This plate is the floor and ballast of a bench mixer, 1,000 a year, and must weigh at least 5.5 kg to steady a drive that shakes it sideways with 230 N. Measured from the vertical drive axis, with y to the rear, it takes two 22 mm posts at (±175, 0), held by M6 bolts from below and pulled by hand with up to 38 N m; four feet with M6 studs at (±165, -88) and (±165, 71); four tray columns with M8 studs at (±135, ±71); and ten M4 screws up into the enclosure at (±178, ±45), (0 and ±65, 80) and (0 and ±135, -93). The enclosure above is 384 mm wide and runs from y = -102 to 94, and a 58 mm motor on the axis hangs 7 mm below the plate's top face.

The mass sets the thickness. Within the enclosure's outline, a 380 x 192 mm steel plate weighs about 6.5 kg at 12 mm; at 10 mm it would be 5.4 kg, too light. Plain S235 is laser cut to outline, then drilled, milled, tapped and painted. The post seats and threads are masked from the paint: a coat of 0.06 mm a side would take 0.12 mm off a seat's diameter, more than the post's 0.1 mm of play.

The 12 mm also gives the M6 and M8 studs full-depth threads, so feet and columns need no nuts. The ten enclosure screws pass through 5 mm holes.

Each post stands in a 22.1 mm seat, 3 mm deep, with a 6.6 mm bolt hole through the remaining 9 mm. Both seats are milled in one set-up, so the plate sets the posts' spacing and stands them square. A bolt pulling with about 5 kN on a face of 10 mm radius resists some 50 N m, above the 38 N m asked.

A 68 mm opening clears the motor by 5 mm all round. The outline stays 2 mm inside the enclosure, with corners of 3 mm radius.

CAD program (FreeCAD, mm):

```python
"""Base plate."""

import FreeCAD as App
import Part
from FreeCAD import Vector

CLEAR = {3: 3.4, 4: 4.5, 5: 5.5, 6: 6.6}  # clearance holes by screw size
FEET = [(x, y) for x in (-165, 165) for y in (-88, 71)]
BASE_W, BASE_FRONT, BASE_REAR, BASE_T, BASE_R, BASE_OPENING, BASE_HOLE = 380, -100, 92, 12, 3, 68, 5
SIDE_SCREWS = [(x, y) for x in (-178, 178) for y in (-45, 45)]
REAR_SCREWS = [(x, 80) for x in (-65, 0, 65)]
FRONT_SCREWS = [(x, -93) for x in (-135, 0, 135)]
BASE_SCREWS = SIDE_SCREWS + REAR_SCREWS + FRONT_SCREWS
POST_X = 175
POST_SEAT = 3
POSTS = [(-POST_X, 0), (POST_X, 0)]
SEAT_D = 22.1  # the base's seats, milled in one set-up, space the posts and stand them square
SPACERS = [(x, y) for x in (-135, 135) for y in (-71, 71)]

base = Part.makeBox(BASE_W, BASE_REAR - BASE_FRONT, BASE_T, Vector(-BASE_W / 2, BASE_FRONT, -BASE_T))
corners = [e for e in base.Edges if e.BoundBox.ZLength > BASE_T / 2]
base = base.makeFillet(BASE_R, corners)

cutters = [Part.makeCylinder(SEAT_D / 2, POST_SEAT + 1, Vector(x, y, -POST_SEAT)) for x, y in POSTS]
for places, d in (
    ([(0, 0)], BASE_OPENING),
    (POSTS, CLEAR[6]),
    (BASE_SCREWS, BASE_HOLE),
    (FEET, 6),
    (SPACERS, 8),
):
    for x, y in places:
        cutters.append(Part.makeCylinder(d / 2, BASE_T + 2, Vector(x, y, -BASE_T - 1)))

result = base.cut(cutters)
Part.show(result)
```
